Dust and spray must not pass between the end of a busway's side channel and the sheet-metal plate fixed across it. Design the seal for that joint.

- Datum: the bars' axis at the housing's end face, x outward to the side, y into the housing, z up.
- The channel opens sideways. Its web's outer face is at x 14.4, with ribs of 0.6 radius at a pitch of 2. Its flanges' inner faces are at z ±29 and run out to x 40.
- The plate lies against the channel's end at y 0. It is flat from x 15 to x 36, then bends away from the housing. It reaches above and below both flanges.
- The plate is already fixed when the seal goes in, and only the channel's open side gives access.
- The channel is powder-coated and the plate tinned, and gaps vary by some tenths.
- IP54 with the joint covered; halls up to 40 °C.
- No mechanical load.
- Four per section, 12,000 a year.

A cut gasket would have to follow the web's ribs and go in before the plate. A bead of polyurethane sealant can be gunned in afterwards from the channel's open side. It flows between the ribs, bonds to both parts and stays elastic.

The plate's edge stops at x 15, so a slit of up to 15 - 14.4 = 0.6 mm runs up the web, narrowest at the ribs. The bead is 1.2 wide, which bridges the slit and leaves 0.6 on the plate. It is also 1.2 deep along the channel, which gives it a face to hold on the web and flanges.

From the web the bead turns along the inside of both flanges, in the corner that each makes with the plate. It stops at x 39, level with the outer face of the bent plate. There is no fourth side, since the channel is open there and has no wall to seal. This part of the bead is a C of 24.6 x 58 outside.

By itself, the C would leave a way round both its ends. At x 36 the gap between the plate and the end of the 3 mm flange is open, and it leads to the plate's edge at x 15. Each end of the C therefore runs on in the wedge that the plate's bend leaves from x 36 to x 39. The wedge is 3 mm wide at its mouth, and the nozzle reaches it from the same side as the channel.

The run first crosses the ends of the flange and the cover, 3 mm each, up to the block that carries the plate, at z 35. The block's edge is rounded there, and would leave a groove behind a run that stopped at it. So the run goes on along the block to the plate's edge at z 54, under the joint's cover: 54 - 29 = 25 mm from the flange's inner face, and likewise below.

Water also creeps in between the flange and the cover that lies on it, as far as the sealing cord at x 20, and comes out behind the plate. This bead can't reach that seam. The side channel's designer is asked for a strip of the same sealant across the outer face of each flange, from the cord to the flange's tip at x 40, over the last 5 mm at each end. It is laid on wet before the covers close.

The seam between the cover and the block, at z 35, leads past the run and behind the plate in the same way. The block's designer is asked for a strip of the same sealant under the block, 5 mm wide, along its edge at the housing's end and over its whole width. It is spread on the block before that is slid in. Without all these strips those ways stay open, and the joint misses IP54.

The part in build123d (millimetres):

```python
"""Guard seal. A bead of sealant in the end of a side channel, against the plate (the guard).
Both its ends run on under the guard's bend to the guard's upper and lower edges.
The housing's other end takes the same bead, turned half round about x.
The origin is at x 11.4, y 0.6 from the brief's datum: on the web's inner face, halfway through the bead's depth."""

from build123d import *

HEIGHT = 116
WALL = 3
BAR_T = 4
EARTH_T = 2
FILM = 0.4  # two full turns of 0.2 polyester, which start and end under the bar's lower edge: no lap adds to the stack's width
BINDING_T = 0.5
NIP = 0.1  # by which each web is pressed into the films round the bars
STACK_PITCH = BAR_T + 2 * FILM
STACK_W = 4 * STACK_PITCH + EARTH_T + 2 * FILM
RAIL_RISE = 23  # of the housing covers' rails, beyond the covers' floors
ROOT_R = 0.4
CHANNEL_H = HEIGHT - 2 * (RAIL_RISE + WALL)
WEB_X = STACK_W / 2 + BINDING_T - NIP
FLANGE_X = 40
WEB_ROOT_R = 0.8
SHOULDER_R = 1
WEB_RIB_COUNT = 20
WEB_RIB_PITCH = 2
WEB_RIB_R = 0.6
GROOVE_X = 20  # a groove in each flange's outer face, for a sealing cord
GROOVE_W = 2.6
GROOVE_DEPTH = 1.5
GUARD_X = 39
GUARD_H = 108
GUARD_T = 1.5
GUARD_BEND_R = GUARD_T
SEALANT_BEAD = 1.2


def patch(u0, v0, u1, v1):
    """A rectangle between two corners."""
    with BuildSketch() as sketch:
        with Locations(((u0 + u1) / 2, (v0 + v1) / 2)):
            Rectangle(abs(u1 - u0), abs(v1 - v0))
    return sketch.sketch


def corners(sketch, *spots):
    """The sketch's corners at the given places."""
    return [sketch.vertices().sort_by_distance((u, v, 0))[0] for u, v in spots]


def channel_section():
    """The web's inner face lies on the upright axis, and the flanges point away from the bars."""
    reach, top = FLANGE_X - WEB_X, CHANNEL_H / 2
    with BuildSketch() as section:
        add(patch(0, 0, WALL, top))
        add(patch(0, top - WALL, reach, top))
        fillet(corners(section, (WALL, top - WALL)), WEB_ROOT_R)
        fillet(corners(section, (0, top)), SHOULDER_R)
        fillet(corners(section, (reach, top - WALL), (reach, top)), ROOT_R)
        with Locations((GROOVE_X - WEB_X, top - GROOVE_DEPTH / 2)):
            Rectangle(GROOVE_W, GROOVE_DEPTH, mode=Mode.SUBTRACT)
        mirror(about=Plane.XZ)
        with Locations((WALL, 0)):
            with GridLocations(0, WEB_RIB_PITCH, 1, WEB_RIB_COUNT):
                Circle(WEB_RIB_R)
    return section.sketch


reach, top = GUARD_X - WEB_X, CHANNEL_H / 2 - WALL
bend, face = GUARD_BEND_R + GUARD_T, -SEALANT_BEAD / 2  # the guard's outer radius, and the housing's end face
with BuildPart() as seal:
    with BuildSketch(Plane.XZ):
        add(patch(WALL, -top, reach, top))
        add(patch(WALL + SEALANT_BEAD, SEALANT_BEAD - top, reach, top - SEALANT_BEAD), mode=Mode.SUBTRACT)
        add(channel_section(), mode=Mode.SUBTRACT)
    extrude(amount=SEALANT_BEAD / 2, both=True)
    # The runs fill the wedge between the guard's bend and the ends of flange, cover and block
    for side in (-1, 1):
        with BuildSketch(Plane.XY.offset(side * (top - SEALANT_BEAD))):
            with BuildLine():
                Polyline((reach - bend, face), (reach, face), (reach, face - bend))
                TangentArc((reach - bend, face), (reach, face - bend), tangent=(1, 0))
            make_face()
        extrude(amount=side * (GUARD_H / 2 - top + SEALANT_BEAD))

result = seal.part
```
